If hot water fails in an eyewash valve, a spring-loaded poppet lets cold water past the control. This part closes the poppet's chamber from below, guides it and carries its spring; 4,000 a year are needed. Distances are from the 9 mm seat. The chamber is tapped M20 × 1.5, has a 20.8 mm counterbore from 14.3 to 17 mm for a 17.5 × 2 mm O-ring, a shoulder at 17 mm and a 24.5 mm recess from there to the outer face at 20.5 mm, beyond which nothing should project. The closed poppet's 16 mm back lies at 3.5 mm, and its 7 mm shank, bored 5.2 mm down to that back for the spring, ends at 13.8 mm. It should lift far enough not to throttle the seat. The 4.8 mm spring must be held at 13.5 mm length behind the poppet's back. Pressure is 860 kPa, 1,720 on test, with cold or tepid water.

One turned piece in brass C360 can be plug, guide and lift stop together.

Its inner end stands at 6.5 mm, so the poppet stops after 3 mm. The opening is then π × 9 × 3 = 85 mm², more than the seat's own 64 mm². A 7.2 mm bore, 10.5 mm deep, guides the shank, and its floor at 17 mm gives the spring its 13.5 mm. The shank's end still clears that floor by 0.2 mm at full lift.

A 24 mm head, 3.5 mm thick, seats on the shoulder and lies flush with the outer face. The neck under it is 17.6 mm, which squeezes the 2 mm O-ring by 20%.

With no room for a projecting hexagon, a slot 3 mm wide and 2 mm deep takes the driver. It leaves 1.5 mm of metal over the guide bore.

The model, in FreeCAD:

```python
"""Bypass plug."""

import FreeCAD as App
import Part
from FreeCAD import Vector

GLAND_W = 2.7
KEY_W = 3
SLOT_DEEP = 2
PORT = 38.5
BYPASS_SEAT = 18
BONNET_THREAD = 20
BONNET_NECK = 17.6  # carries the O-ring
POPPET_BACK = 3.5
LIFT, GUIDE_D, GUIDE_FLOOR, GUIDE_MOUTH = 3, 7.2, 17, 0.4
PLUG_D = 24
PLUG_HEAD = (17, PORT - BYPASS_SEAT)

PLUG_END = POPPET_BACK + LIFT

# Threaded length, O-ring neck and head
profile = [
    (0, PLUG_END),
    (BONNET_THREAD / 2 - 1, PLUG_END),
    (BONNET_THREAD / 2, PLUG_END + 1),
    (BONNET_THREAD / 2, PLUG_HEAD[0] - GLAND_W),
    (BONNET_NECK / 2, PLUG_HEAD[0] - GLAND_W),
    (BONNET_NECK / 2, PLUG_HEAD[0]),
    (PLUG_D / 2, PLUG_HEAD[0]),
    (PLUG_D / 2, PLUG_HEAD[1] - 0.4),
    (PLUG_D / 2 - 0.4, PLUG_HEAD[1]),
    (0, PLUG_HEAD[1]),
    (0, PLUG_END),
]
outline = Part.makePolygon([Vector(r, 0, z) for r, z in profile])
plug = Part.Face(outline).revolve(Vector(0, 0, 0), Vector(0, 0, 1), 360)

# Blind guide bore with a countersunk mouth
bore = Part.makeCylinder(GUIDE_D / 2, GUIDE_FLOOR - PLUG_END, Vector(0, 0, PLUG_END))
mouth = Part.makeCone(
    GUIDE_D / 2 + GUIDE_MOUTH, GUIDE_D / 2, GUIDE_MOUTH, Vector(0, 0, PLUG_END)
)
plug = plug.cut(bore).cut(mouth)

# A slot along X across the head
slot = Part.makeBox(
    40, KEY_W, 10, Vector(-20, -KEY_W / 2, PLUG_HEAD[1] - SLOT_DEEP)
)

result = plug.cut(slot)
Part.show(result)
```
